A diesel silencer of 38 kg lies above the floor of an engine bay. Two of these pieces, facing each other, hold it up.

Datum: floor surface, below the silencer's axis and midway between its feet; x along the silencer, y across. All in mm.

- Floor threads M8 at x = +/-140, y = 245.
- The silencer's feet rest at height 415, with M8 screws and nuts at x = +/-140, y = 160.
- A sheet heat shield comes down outside; its inner face is at y = 212.5, fixed with M6 screws at x = +/-140, height 395. No nut can be held behind it.
- Floor screws must be reachable with the silencer and shield in place.
- Load for each: half of 60 kg (silencer, heat shield and the tail pipe that hangs on the silencer), three times over for bumps, and once sideways.
- Warm, oily, vibrating.
- 40 a year.

The two rows of screws lie on opposite sides of the shield's face, so the section is a Z: an upright wall, a top flange turned inward under the silencer and a foot turned outward. The foot stands clear of the shield, and a spanner reaches its screws from above.

It is one piece of 5 mm S235, 360 mm long, laser-cut and bent twice with a 6 mm inside radius. The wall's outer face is at y = 212.5, flat against the shield. Two M6 threads are tapped straight into the 5 mm wall, so no nuts are needed there.

Half of 60 kg is 294 N. Three times that, 50 mm from the wall, gives 44 N m, or 29 MPa over the full length. One time sideways at 415 mm gives 122 N m, or 81 MPa. The other four holes are 9 mm, for M8.

The model, in CadQuery:

```python
"""Silencer stand. One of two Z brackets under the silencer's saddles"""

import cadquery as cq

BOX_Z = -1055
FLOOR_T = 10
RAIL = 80
FLOOR_Z = BOX_Z + RAIL + FLOOR_T
PIPE_START = (925, -580, -390)
STAND_L = 360
STAND_W = 420
STAND_T = 5
STAND_FOOT = 60
STAND_TOP = 80
SILENCER_R = 140
STAND_H = PIPE_START[2] - SILENCER_R - 20 - FLOOR_Z
SHIELD_LAP = 40

SCREW_X = (40 - STAND_L / 2, STAND_L / 2 - 40)
STAND_FEET = [(x, STAND_W / 2 + STAND_FOOT / 2 + 5) for x in SCREW_X]
SADDLE_SCREWS = [(x, 160) for x in SCREW_X]
SHIELD_SCREWS = [(x, STAND_H - SHIELD_LAP + 20) for x in SCREW_X]

y, t = STAND_W / 2, STAND_T
stand = (
    cq.Workplane("YZ")
    .polyline([
        (y - STAND_TOP, STAND_H),
        (y + t / 2, STAND_H),
        (y + t / 2, t),
        (y + STAND_FOOT, t),
        (y + STAND_FOOT, 0),
        (y - t / 2, 0),
        (y - t / 2, STAND_H - t),
        (y - STAND_TOP, STAND_H - t),
    ])
    .close()
    .extrude(STAND_L / 2, both=True)
)

# Bends: inside radius 6, outside radius 6 + t
for bend_y, bend_z, radius in [
    (y - t / 2, STAND_H - t, 6),
    (y + t / 2, STAND_H, 6 + t),
    (y + t / 2, t, 6),
    (y - t / 2, 0, 6 + t),
]:
    stand = (
        stand.edges("|X")
        .edges(cq.selectors.NearestToPointSelector((0, bend_y, bend_z)))
        .fillet(radius)
    )

feet_holes = cq.Workplane("XY").pushPoints(STAND_FEET).circle(9 / 2).extrude(t)
saddle_holes = (
    cq.Workplane("XY", origin=(0, 0, STAND_H))
    .pushPoints(SADDLE_SCREWS)
    .circle(9 / 2)
    .extrude(-t)
)
shield_holes = (
    cq.Workplane("XZ", origin=(0, y + t, 0))
    .pushPoints(SHIELD_SCREWS)
    .circle(6 / 2)
    .extrude(2 * t)
)

result = stand.cut(feet_holes).cut(saddle_holes).cut(shield_holes)
```
